This pinion takes power from a crown gear to the drill shaft of a toy vehicle, turning 2.4 times as fast as the crown. The crown has 24 teeth of module 0.4, standing between 4.6 and 5.65 mm from its own axis. Their tips lie 1.8 mm and their roots 2.65 mm from the pinion's axis, which crosses the crown's axis squarely. The pinion is pressed by hand on a plain round steel shaft, 2 mm across, whose end must stay 5.0 mm from the crown's axis. The crown's hub, up to 4.2 mm across, turns beyond that end, and a bearing wall stands 8.9 mm from the same axis. A blocked drill puts 4.5 mN m on the pinion; otherwise it runs dry at about 109 rpm. 200,000 a year.

A step-up of 2.4 from 24 teeth gives 10. Shifted outward by 0.3 of a module, their tips lie 2.48 mm from the axis and their roots 1.62. That leaves 0.17 mm to the crown's roots and 0.18 to its tips.

The pinion is 3.5 mm long and covers 4.2 to 7.7 mm from the crown's axis, so it spans the whole width of the crown's teeth and stays clear of the bearing wall. Its bore is blind. A floor of 0.8 mm stops the shaft at 5.0 mm and keeps it from working back into the crown's hub.

It is moulded in acetal, which runs dry against another gear. A fully round press fit would ask for a very exact bore. This one has three flats that each bite 0.05 mm into the shaft's radius, with lobes between them that just reach the shaft, so the squeeze fades out there. A 0.3 mm lead-in starts the shaft. The grip at 4.5 mN m is to be tested.

CAD program (build123d, mm):

```python
"""Drill pinion. Z runs along the shaft toward the crown's axis, from the bore's mouth, 7.7 mm away from that axis."""

import math
from build123d import *

ADD = Mode.ADD
CUT = Mode.SUBTRACT
DRAFT = 1
LEAD_IN = 0.3
CRUSH = 0.14
AXLE = (0, 0)
MODULE, PRESSURE_ANGLE, SHIFT, BACKLASH = 0.4, 20, 0.3, 0.08
ADDENDUM = 0.9
PINION_TEETH = 10
WHEEL_TEETH = 38
SMALL_PINION_W = 3.5
SHAFT_D = 2
BITE = 0.1
PINION_FLOOR = 0.8


def polar(length, angle, start=(0, 0)):
    return (start[0] + length * math.cos(math.radians(angle)), start[1] + length * math.sin(math.radians(angle)))


def outline(points, z=0, inset=0, plane=Plane.XY):
    """A sketch with rounded corners at height z over a plane, set in by one amount, or by one for each side."""
    count = len(points)
    insets = inset if isinstance(inset, list) else [inset] * count
    spots = [Vector(p[0], p[1]) for p in points]
    ways = [(spots[(k + 1) % count] - spots[k]).normalized() for k in range(count)]
    sines = [ways[k - 1].cross(ways[k]).Z for k in range(count)]
    spots = [spots[k] + (ways[k] * insets[k - 1] - ways[k - 1] * insets[k]) / sines[k] for k in range(count)]
    halves = [math.atan2(abs(sines[k]), ways[k - 1].dot(ways[k])) / 2 for k in range(count)]
    radii = [max(p[2] - insets[k] * math.copysign(1, sines[k]), 0.2) if p[2:] and p[2] else 0 for k, p in enumerate(points)]
    runs = [r * math.tan(h) for r, h in zip(radii, halves)]
    fits = [min(1, 0.97 * (spots[(k + 1) % count] - spots[k]).length / (runs[k] + runs[(k + 1) % count] or 1e-9)) for k in range(count)]
    runs = [runs[k] * min(fits[k - 1], fits[k]) for k in range(count)]
    edges = []
    for k in range(count):
        start, end, after = spots[k] - ways[k - 1] * runs[k], spots[k] + ways[k] * runs[k], (k + 1) % count
        if runs[k]:
            edges.append(Edge.make_tangent_arc(start, ways[k - 1], end))
        edges.append(Edge.make_line(end, spots[after] - ways[k] * runs[after]))
    return Face(Wire(edges)).moved(plane.offset(z).location)


def circle(at, d, z, plane=Plane.XY):
    return Face(Wire.make_circle(d / 2, Plane((*at, z)))).moved(plane.location)


def lean(height, draft=DRAFT):
    return abs(height) * math.tan(math.radians(draft))


def pad(points, z0, z1, mode=ADD, draft=DRAFT, inset=0, bevel=0, plane=Plane.XY):
    """An extrusion that narrows from z0 to z1 by its draft, with a bevel round its end."""
    levels = [(z0, inset), (z1 - math.copysign(bevel, z1 - z0), inset + lean(z1 - z0, draft))]
    levels += [(z1, levels[1][1] + bevel)] * bool(bevel)
    return loft([outline(points, z, by, plane) for z, by in levels], ruled=True, mode=mode)


def countersink(at, d, z, inward, size=LEAD_IN, plane=Plane.XY):
    """The lead-in of a round mouth at z; inward is the way, along Z, that the hole runs."""
    return loft([circle(at, d + 2 * size, z, plane), circle(at, d - CRUSH, z + inward * (size + CRUSH / 2), plane)], ruled=True, mode=CUT)


def lobed(d, room):
    """A pinion's bore: three flats bite on the shaft, and the lobes between them stand clear by room."""
    return [(*polar(d - BITE, angle), d / 2 - BITE - room) for angle in (90, 210, 330)]


def gear_sketch(teeth, z=0, addendum=ADDENDUM):
    """Involute teeth, one of them on +X; pinions are shifted out and wheels in."""
    shift = SHIFT if teeth < WHEEL_TEETH else -SHIFT
    alpha, pitch = math.radians(PRESSURE_ANGLE), MODULE * teeth / 2
    base, root, tip = pitch * math.cos(alpha), pitch + MODULE * (shift - 1.25), pitch + MODULE * (shift + addendum)
    thickness = MODULE * (math.pi / 2 + 2 * shift * math.tan(alpha)) - BACKLASH / 2

    def half_angle(radius):
        rolled = math.acos(min(base / radius, 1))
        return math.degrees(thickness / pitch / 2 + math.tan(alpha) - alpha - math.tan(rolled) + rolled)

    radii, edges = (root, (max(root, base) + tip) / 2, tip), []
    for k in range(teeth):
        middle = 360 * k / teeth
        rise = [(*polar(r, middle - half_angle(r)), z) for r in radii]
        fall = [(*polar(r, middle + half_angle(r)), z) for r in radii[::-1]]
        edges += [Edge.make_three_point_arc(*rise), Edge.make_line(rise[-1], fall[0]), Edge.make_three_point_arc(*fall),
                  Edge.make_line(fall[-1], (*polar(root, middle + 360 / teeth - half_angle(root)), z))]
    return Face(Wire(edges))


teeth = PINION_TEETH
shaft_d = SHAFT_D
room = 0
floor = PINION_FLOOR

with BuildPart() as gear:
    extrude(gear_sketch(teeth), SMALL_PINION_W)
    pad(lobed(shaft_d, room), 0, SMALL_PINION_W - floor, CUT, draft=0)
    countersink(AXLE, shaft_d, 0, 1)

result = gear.part
```
